In a four-pole contactor this part links the magnet to the moving contacts over a 6 mm stroke. Heights count from the moving core's back when open, places from the stroke's axis. The core is 20 mm thick, with a 3 mm cross pin, 26 long, at -5. Four contact bridges at 16 mm pitch, 2 thick with an 8 mm waist, rest at 12; on each stands an 11 mm spring under a retainer at 25, which has 3.2 mm holes 32 to either side. The springs pull with 44 N in all when closed. The guide measures 71.4 x 7.3 at height 0 and widens upward. An interlock must be worked at 50 to the left, and two microswitches at 54 to the right: one plunger is held at 7 when open, the other is met from above in the last 1.8 mm. Side openings are 7.3 high and at least 4.5 wide. Live parts at 400 V; 6,000 a year.

It must insulate four poles from each other and from the core, so I mould it in glass-filled, flame-retardant PA6.

The body is a bar 71 x 7 mm and 25 high, about 0.15 mm clear of the guide's long sides. Four forks cut 13 mm into its top, the bridge's 2 plus the spring's 11. They are 8.5 wide at the mouth and about 8.3 at the floor, so an 8 mm waist slides without turning. Cored holes in the end posts take the retainer's screws.

Below, two cheeks 2.8 mm thick and 20.2 apart straddle the core and take its pin in 3.1 mm holes. 44 N from the 3 mm pin over both holes is 2.6 MPa.

A finger 4 mm wide and 7 high runs out on both sides, to 50 on the left and 57 on the right. Its top holds one plunger when open, and its underside presses the other when closed. Slots 3 mm wide core the bar from below and leave 2 mm walls.

The part in FreeCAD (millimetres):

```python
"""Carrier."""

import math
import FreeCAD as App
import Part
from FreeCAD import Vector

DRAFT, WALL, PILOT = 0.5, 2.5, 2.4
POLE = 16
STROKE = 6
WIPE = 1.5
STACK = 20
CORE_Z = 4.5
FIXED_YOKE = 8
FIXED_LEGS = 15
MOVING_YOKE = 10
MOVING_LEGS = 20
BOBBIN_Z = CORE_Z + FIXED_YOKE
POLE_Z = BOBBIN_Z + FIXED_LEGS
DECK = POLE_Z + STROKE + MOVING_LEGS + MOVING_YOKE
CONTACT_T = 2.5
BRIDGE_T = 2
TIP_T = 1.25
CONTACT_TOP = DECK + WALL + CONTACT_T
BRIDGE_Z = CONTACT_TOP + 2 * TIP_T + STROKE - WIPE
CONTACT_SPRING = dict(wire=0.7, outer=6.5, active_coils=4, free_length=13, fitted_length=11)  # 11 N a pole when closed
RETAINER_Z = BRIDGE_Z + BRIDGE_T + CONTACT_SPRING["fitted_length"]
BAR = 7
FINGER = 50
FINGER_W = 4
FINGER_T = 7
PIN_HOLE = 3.1
MICRO = (10.3, 27.8, 15.9)
AUX_SEAT = 49
AUX_X = AUX_SEAT + MICRO[0] / 2


def drafted(length, width, amount, x=0, z=0, angle=DRAFT):
    """Extrudes a rectangle centred on (x, 0, z) along z, and drafts its sides from the rectangle's plane."""
    height = abs(amount)
    inset = height * math.tan(math.radians(angle))
    l, w = length / 2, width / 2
    prism = Part.makeWedge(-l, 0, -w, inset - w, inset - l, l, height, w, w - inset, l - inset)
    prism.rotate(Vector(0, 0, 0), Vector(1, 0, 0), math.copysign(90, amount))  # the wedge tapers along y
    prism.translate(Vector(x, 0, z))
    return prism


def pilots(places, top, depth):
    """Cored holes for 2.9 mm thread-forming screws."""
    return [Part.makeCone(PILOT / 2 - depth / 200, PILOT / 2 + depth / 200, depth, Vector(x, 0, top - depth)) for x in places]


top = RETAINER_Z - DECK
carrier = drafted(4 * POLE + BAR, BAR, top)

# fingers for the interlock and the auxiliary switches
fingers = drafted(FINGER + AUX_X + 3, FINGER_W, FINGER_T, x=(AUX_X + 3 - FINGER) / 2)
carrier = carrier.fuse(fingers).removeSplitter()

# a fork for each bridge
forks = [drafted(8.5, 2 * BAR, BRIDGE_Z - RETAINER_Z, x=i * POLE, z=top) for i in (-1.5, -0.5, 0.5, 1.5)]
carrier = carrier.cut(forks)
carrier = carrier.cut(pilots([i * POLE for i in range(-2, 3)], top, RETAINER_Z - BRIDGE_Z))

# coring
core_h = BRIDGE_Z - DECK - WALL
coring = [drafted(STACK - 1, 3, core_h)]
coring += [drafted(20, 3, core_h, x=x) for x in (-47 / 2, 47 / 2)]
carrier = carrier.cut(coring)

# cheeks for the moving core
cheeks = [drafted(2.8, BAR, -9, x=x) for x in (-(STACK + 3) / 2, (STACK + 3) / 2)]
carrier = carrier.multiFuse(cheeks).removeSplitter()
pin = Part.makeCylinder(PIN_HOLE / 2, 2 * STACK, Vector(-STACK, 0, -MOVING_YOKE / 2), Vector(1, 0, 0))
carrier = carrier.cut(pin)

result = carrier.removeSplitter()
Part.show(result)
```
